- A hand-held control pendant needs a parking place on the left side of a lifting machine's mast, where a gloved operator can drop it in and pull it out.
- Pendant: 60 mm wide, 55 mm deep, 255 mm tall, 0.7 kg, cable from the top. From its foot, the buttons begin at 93 mm and stand 3 mm proud of the rear face.
- It hangs on a flat steel arm, 80 mm high and 120 mm long, to which it is welded. The pendant's foot sits 33 mm above the arm's lower edge.
- A separate drained plate closes the bottom.
- Rain, mud and knocks.
- 100 a year.

A pocket for a rectangular pendant is already on the shelf as square tube. I saw 85 mm off a 70 x 70 x 3 mm S235 section, which needs no bending and no corner welds.

The bore is 64 mm square. That leaves 2 mm each side of the pendant's width and 4.5 mm front and back, loose enough for a gloved hand.

At 85 mm the pocket holds a third of the pendant's height and ends 8 mm below the lowest button, so no button is pressed by parking it. The flat side of the tube lies on the arm over 47 mm of height, which gives two straight welds.

The front wall has an upright slot, 66 x 20 mm. The floor plate is welded on below, and the whole is coated with the chassis.

The model, in build123d:

```python
"""Pendant holster."""

from functools import cache
from build123d import *

SKIN = 3
HOLSTER_W = 70
HOLSTER_H = 85
HOLSTER_SLOT = (66, 20)


def box_tube(w, h, wall, z0, z1):
    """EN 10219 hollow section along Z."""
    with BuildSketch(Plane.XY.offset(z0)) as sketch:
        RectangleRounded(w, h, 2 * wall)
        RectangleRounded(w - 2 * wall, h - 2 * wall, wall, mode=Mode.SUBTRACT)
    extrude(sketch.sketch, z1 - z0)


@cache
def make_pendant_holster():
    with BuildPart() as part:
        box_tube(HOLSTER_W, HOLSTER_W, SKIN, 0, HOLSTER_H)
        with BuildSketch(Plane.XZ.offset(HOLSTER_W / 2)):
            with Locations((0, HOLSTER_H / 2)):
                SlotOverall(*HOLSTER_SLOT, rotation=90)
        extrude(amount=-SKIN, mode=Mode.SUBTRACT)
    return part.part


result = make_pendant_holster()
```
